Customers bolt their grippers to this part. It sits on the output of a robot's last gearbox and turns with it.

Datum: gearbox axis and output face.
- Gearbox: an 80 mm spigot, 4 mm high, and ten M10 threads on a 124 circle, 18 mm deep.
- Tool, to ISO 9409-1: eleven M10 threads on a 160 circle, every 30° from 30°; a 10 H7 pin hole at 0°; a 100 H7 centring bore.
- The tool face may lie up to 40 mm ahead of the gearbox.
- For zeroing, a sprung pin at 45°, 15 mm ahead, with its tip at radius 101, must find a notch 6 mm wide and 2 mm deep.

Tools are changed often, so the threads must last. Peaks are 2,400 N m tilting and 1,800 N m turning. 500 a year.

Threads that see many tool changes, and pins that must not wear loose, call for steel: C45, turned from hollow bar and then drilled, tapped and reamed.

The two bolt circles are close together, so the gearbox screws have to sink below the tool face. Counterbores 14 mm deep leave 16 mm under the heads in a 30 mm flange, and M10 × 30 screws then reach 14 mm into the gearbox. Tilting puts 4 × 2.4 / (10 × 0.124) = 7.7 kN on the worst one, far below its preload.

The outside is 200 mm, which gives the 160 circle a sound rim and puts the zeroing notch 1 mm from its pin. The bore is 80 mm over the gearbox's spigot and opens to 100 mm for the last 10 mm, where the tool centres. The tool threads are 17 mm deep and blind, so a long screw cannot reach the gearbox.

The part in FreeCAD (millimetres):

```python
"""Tool flange."""

import math
import FreeCAD as App
import Part
from FreeCAD import Vector

HAND = 230  # wrist centre to flange face
PLAY = 0.06  # clearance of a sliding fit
Z = Vector(0, 0, 1)
PITCH = {3: 0.5, 4: 0.7, 5: 0.8, 6: 1, 8: 1.25, 10: 1.5, 12: 1.75, 16: 2, 20: 2.5, 24: 3}
CLEAR = {3: 3.4, 4: 4.5, 5: 5.5, 6: 6.6, 8: 9, 10: 11, 12: 13.5, 16: 17.5, 24: 26}
COUNTERBORE = {5: 10, 6: 11, 8: 15, 10: 18, 12: 20, 16: 26}


def polar(r, degrees):
    return r * math.cos(math.radians(degrees)), r * math.sin(math.radians(degrees))


def ring_of(circle, count):
    """Points on a pitch circle, half a step off the x axis."""
    return [polar(circle / 2, 360 * (k + 0.5) / count) for k in range(count)]


def turned(profile):
    """A half section (r, z) turned about the z axis."""
    points = [Vector(r, 0, z) for r, z in profile]
    face = Part.Face(Part.makePolygon(points + points[:1]))
    return face.revolve(Vector(0, 0, 0), Z, 360)


A6_GEAR_FACE, A6_GEAR_PILOT = 35, 80
A6_BOLT, A6_BOLT_CIRCLE, A6_BOLT_COUNT = 10, 124, 10
NOTCH = (6, 2)

A6_FACE = -165
FLANGE_D, FLANGE_THICK, FLANGE_CIRCLE, FLANGE_CENTRE = 200, HAND + A6_FACE - A6_GEAR_FACE, 160, 100
FLANGE_OUTSIDE = [(FLANGE_D / 2 - 1, 0), (FLANGE_D / 2, 1), (FLANGE_D / 2, FLANGE_THICK - 1), (FLANGE_D / 2 - 1, FLANGE_THICK)]
FLANGE_INSIDE = [(A6_GEAR_PILOT / 2 + 0.6, 0), ((A6_GEAR_PILOT + PLAY) / 2, 0.6), ((A6_GEAR_PILOT + PLAY) / 2, FLANGE_THICK - 10), (FLANGE_CENTRE / 2, FLANGE_THICK - 10),
                 (FLANGE_CENTRE / 2, FLANGE_THICK - 1), (FLANGE_CENTRE / 2 + 1, FLANGE_THICK)]
FLANGE_SUNK = 14
A6_GAUGE = 45


def drilled(point, d, depth):
    """The tool for a hole of this depth from the flange face."""
    return Part.makeCylinder(d / 2, depth + 0.5, Vector(*point, FLANGE_THICK - depth), Z)


def make_tool_flange():
    flange = turned([*FLANGE_OUTSIDE, *FLANGE_INSIDE[::-1]])
    holes = []

    # A6 carrier
    for p in ring_of(A6_BOLT_CIRCLE, A6_BOLT_COUNT):
        holes.append(drilled(p, CLEAR[A6_BOLT], FLANGE_THICK + 1))
        holes.append(drilled(p, COUNTERBORE[A6_BOLT], FLANGE_SUNK))

    # tool screws
    for k in range(1, 12):
        p = polar(FLANGE_CIRCLE / 2, 30 * k)
        holes.append(drilled(p, 10, 17))
        holes.append(drilled(p, 10 - PITCH[10], 17 + 2 * PITCH[10]))

    # tool pin
    holes.append(drilled((FLANGE_CIRCLE / 2, 0), 10, FLANGE_THICK + 1))

    # gauge notch
    d, depth = NOTCH
    floor = Vector(*polar(FLANGE_D / 2 - depth, A6_GAUGE), FLANGE_THICK / 2)
    holes.append(Part.makeCylinder(d / 2, depth + 0.5, floor, Vector(*polar(1, A6_GAUGE), 0)))

    return flange.cut(holes)


result = make_tool_flange()
Part.show(result)
```
